- The turning core of a cabinet door's quarter-turn lock: a key turns it 90°, and it turns the tongue behind the door.
- Depths are from the door's outer face. The fixed housing stands 6 mm proud. Its bore is about 16 down to a step at depth 3, then 14.1, widening to 14.5 at depth 21.
- Key: double-bit, DIN 43668. It needs a 4.6 pin in a well 10 across and 9 deep, and a slot 2.8 wide and 6 deep.
- Tongue: 3 thick, front face at depth 21.2, with a 7.1 square hole. An M5 screw and washer clamp it from behind.
- An O-ring, 11.5 inside and 1.5 thick, seals the bore and keeps the core from turning by itself.
- Hand torque about 1 N m, an estimate.
- Two per door: 6,000 a year.

Key well, bearing, ring groove and square in one piece suit zinc die casting at 6,000 a year. Two slides form the groove and the waist; only the M5 thread is drilled and tapped. Nickel plating finishes it.

The head, 15.6 mm across, rests on the housing's step. Below it two 14 mm journals guide the core at both ends of the bore. The groove is 11.7 across at its floor, which squeezes the O-ring from 1.5 to about 1.24.

Between the journals solid zinc would be thick and could sink or form pores. There the core is drawn in to 8, which leaves 1.5 round the thread, and above the thread to a web 3 thick. The web is the weakest section in torsion: 1,000 / (0.26 x 7.7 x 3²) = 55 MPa, which zinc bears.

The 7 mm square ends 0.1 short of the tongue's rear face, so the screw clamps the tongue and not the square. A recess 0.6 deep round the square's root lets the tongue seat flat.

CAD program (CadQuery, mm):

```python
"""Lock insert. For a double-bit key, DIN 43668."""

import cadquery as cq

COARSE = {2.5: 0.45, 4: 0.7, 5: 0.8}  # pitches of ISO 261
SHEET = 1.2
BODY_FRONT = 20  # behind the door's face
LOCK_D, LOCK_PROUD, INSERT_D = 29, 6, 15.6
KEY_WELL, KEY_PIN_D, KEY_SLOT = (10, 9), 4.6, (2.8, 6)  # double-bit insert, DIN 43668: across and deep
LOCK_STEP = -3
LOCK_JOURNAL, LOCK_WAIST, LOCK_WAIST_Z, LOCK_WEB = 14, 8, (-7, -18.5), 3
LOCK_SQUARE, LOCK_RING_Z, LOCK_RING_SEAT, LOCK_RELIEF = 7, -5, 11.7, (11.6, 0.6)
TONGUE_T = 3
TONGUE_FRONT = BODY_FRONT + SHEET
INSERT_SHOULDER, INSERT_END, INSERT_TAPPED, INSERT_DRILLED = LOCK_STEP + 0.05, 0.1 - TONGUE_FRONT - TONGUE_T, 10.3, 11.6
FLOOR_R = 0.5
SKIN_DRAFT = 1


def outline(corners):
    """A polygon; a corner (x, y, r) is rounded."""
    points = [c[:2] for c in corners]
    sketch = cq.Sketch().polygon([*points, points[0]])
    for x, y, r in (c for c in corners if len(c) == 3):
        sketch = sketch.reset().vertices(cq.selectors.NearestToPointSelector((x, y, 0))).fillet(r)
    return sketch.reset()


def turned(profile):
    """Revolves corners (radius, z) about Z."""
    return cq.Workplane("XZ").placeSketch(outline(profile)).revolve(360, (0, 0, 0), (0, 1, 0))


def level(z):
    return cq.Workplane("XY", origin=(0, 0, z))


top, r, end, journal, (high, low) = LOCK_PROUD + 0.3, INSERT_D / 2, INSERT_END, LOCK_JOURNAL / 2, LOCK_WAIST_Z
floor, pin, root = top - KEY_WELL[1], KEY_PIN_D / 2, LOCK_RELIEF[1] - TONGUE_FRONT
groove = [(journal, LOCK_RING_Z - 1), (LOCK_RING_SEAT / 2, LOCK_RING_Z - 1, 0.3), (LOCK_RING_SEAT / 2, LOCK_RING_Z + 1, 0.3), (journal, LOCK_RING_Z + 1)]
waist = [(journal, low), (LOCK_WAIST / 2, low + 0.5, 1), (LOCK_WAIST / 2, high - 0.4, 1), (journal, high)]
part = turned([(0, -TONGUE_FRONT), (journal, -TONGUE_FRONT), *waist, *groove, (journal, INSERT_SHOULDER), (r, INSERT_SHOULDER), (r - 0.16, top, 0.4), (0, top)])

# cored to a web
web = LOCK_WEB / 2
core = (
    cq.Workplane("YZ")
    .placeSketch(outline([(journal, high), (web, high - 0.3, 0.6), (web, high - LOCK_WEB + 0.3, 0.6), (journal, high - LOCK_WEB)]))
    .extrude(r, both=True)
)
part = part.cut(core).cut(core.mirror("XZ"))

# the tongue seats clear of the square's rounded root
relief = level(-TONGUE_FRONT).circle(LOCK_RELIEF[0] / 2).extrude(LOCK_RELIEF[1], taper=10).edges(">Z").fillet(0.3)
square = (
    level(root)
    .placeSketch(cq.Sketch().rect(LOCK_SQUARE, LOCK_SQUARE).vertices().fillet(0.6).reset())
    .extrude(end - root, taper=SKIN_DRAFT)
)
part = (
    part.cut(relief)
    .union(square)
    .edges(cq.selectors.BoxSelector((-4, -4, root - 0.1), (4, 4, root + 0.1), boundingbox=True))
    .fillet(0.4)
)

well = level(top).circle(KEY_WELL[0] / 2).extrude(-KEY_WELL[1], taper=2).edges("<Z").fillet(FLOOR_R)
slot = level(top).rect(LOCK_D, KEY_SLOT[0]).extrude(-KEY_SLOT[1], taper=2)
key_pin = turned([(0, floor - 0.2), (pin + 1.2, floor - 0.2), (pin + 1.2, floor), (pin + 0.3, floor, FLOOR_R), (pin, top), (0, top)])
part = part.cut(well).cut(slot).union(key_pin)

part = part.cut(level(end).circle(5 / 2).extrude(INSERT_TAPPED))  # M5
part = part.cut(level(end).circle((5 - COARSE[5]) / 2).extrude(INSERT_DRILLED))

result = part
```
